This is the floor of a 4.9 kg bench incubator, and everything stands on it. Positions are in mm from the middle of the tube area, x right and y back. M4 screws hold feet at (±80, −160) and (±89, 86), pillars at (±74.3, −62) and (±74.3, 75), a rear panel at (±70, 87.5), and a power supply at x −37 and 13, y −148 and 2. The supply accepts less than 4 mm of screw; the screws are 5 long. A weld stud for earth stands at (−8, 87.5), and cables are tied down at (−87, 15), (−87, −92), (40, 49) and (−45, 72). The housing round it is 199.3 wide inside, 190.4 at the front, and runs from y −189.5 to 103.8. We need 1,500 a year for indoor benches where liquids get spilled.

Everything bolts down to one level, so a flat sheet does the job without a bend. I choose 2 mm DC01 steel. With a 5 mm screw it leaves 3 mm of thread in the supply, under the 4 mm limit.

The outline follows the inside of the housing with a 0.6 mm gap, so the housing drops over it freely. All fourteen screw holes are 4.5 mm, which gives M4 screws 0.25 mm of play all round to take up position errors. Each cable tie gets a pair of 6 × 2.5 mm slots 7 mm apart, so no separate clips are needed. The stud is welded to the surface and needs no hole.

Laser cutting suits 1,500 a year, since no press tool has to be paid for. Powder coat goes on after the stud is welded, with the stud and its seat masked to keep the earth contact bare.

CAD program (build123d, mm):

```python
"""Base."""

from math import radians, tan
from build123d import *

def lean(height, angle):
    return height * tan(radians(angle))


def pairs(*spots):
    """Each spot and its mirror image across the middle."""
    return [(side * x, y) for x, y in spots for side in (-1, 1)]


WALL = 3
HEM_Z = 8
BODY_HALF, BODY_DRAFT = 103, 5
NOSE_HALF, NOSE_DRAFT = 98.5, 4
FRONT_Y, FRONT_DRAFT, FRONT_BOW, FRONT_R = -193, 7.5, 4, 30
REAR_Y, REAR_DRAFT, REAR_R = 107, 3, 6
SHOULDER_Y, SHOULDER_R = (-124, -102), 40  # where the nose widens into the body
FOOT_H = 10
BASE_T = 2
BASE_Z = FOOT_H + BASE_T
FEET = pairs((80, -160), (89, 86))
BACK_SCREWS = pairs((70, 87.5))
SUPPLY = Plane((-12, -73, BASE_Z), (0, 1, 0), (0, 0, 1))
SUPPLY_SCREWS = pairs((75, -25), (75, 25))  # M4; a screw must stay short of 4 deep
TIES, CROSS_TIES, TIE_SPAN = [(-87, 15), (-87, -92)], [(40, 49), (-45, 72)], 7
PILLAR_X = 74.3
PILLARS = pairs((PILLAR_X, -62), (PILLAR_X, 75))


def plan(z, half, front, rear, bow, front_r, rear_r, nose=None):
    """An outline from above with a bowed front; with nose, its front part is narrower."""
    side = [(nose, front + bow), (nose, SHOULDER_Y[0]), (half, SHOULDER_Y[1])] if nose else [(half, front + bow)]
    side.append((half, rear))
    with BuildSketch(Plane.XY.offset(z)) as outline:
        with BuildLine():
            ThreePointArc((-side[0][0], front + bow), (0, front), side[0])
            Polyline(*side, *[(-x, y) for x, y in reversed(side)])
        make_face()
        for (x, y), radius in zip(side, [front_r, SHOULDER_R, SHOULDER_R, rear_r] if nose else [front_r, rear_r]):
            fillet(outline.vertices().filter_by(lambda v: abs(abs(v.X) - x) + abs(v.Y - y) < 0.01), radius)
    return outline.sketch


def housing_plan(z, inset):
    h = z - HEM_Z
    return plan(z, BODY_HALF - lean(h, BODY_DRAFT) - inset, FRONT_Y + lean(h, FRONT_DRAFT) + inset, REAR_Y - lean(h, REAR_DRAFT) - inset,
                FRONT_BOW, FRONT_R - inset, max(REAR_R - inset, 1), NOSE_HALF - lean(h, NOSE_DRAFT) - inset)


with BuildPart() as base:
    with BuildSketch():
        add(housing_plan(BASE_Z, WALL + 0.6).moved(Pos(0, 0, -BASE_Z)))
        with Locations(*FEET, *BACK_SCREWS, *PILLARS, *[tuple(SUPPLY.from_local_coords(spot))[:2] for spot in SUPPLY_SCREWS]):
            Circle(2.25, mode=Mode.SUBTRACT)
        with Locations(*TIES), GridLocations(TIE_SPAN, 0, 2, 1):
            SlotOverall(6, 2.5, rotation=90, mode=Mode.SUBTRACT)
        with Locations(*CROSS_TIES), GridLocations(0, TIE_SPAN, 1, 2):
            SlotOverall(6, 2.5, mode=Mode.SUBTRACT)
    extrude(amount=BASE_T)

result = base.part
```
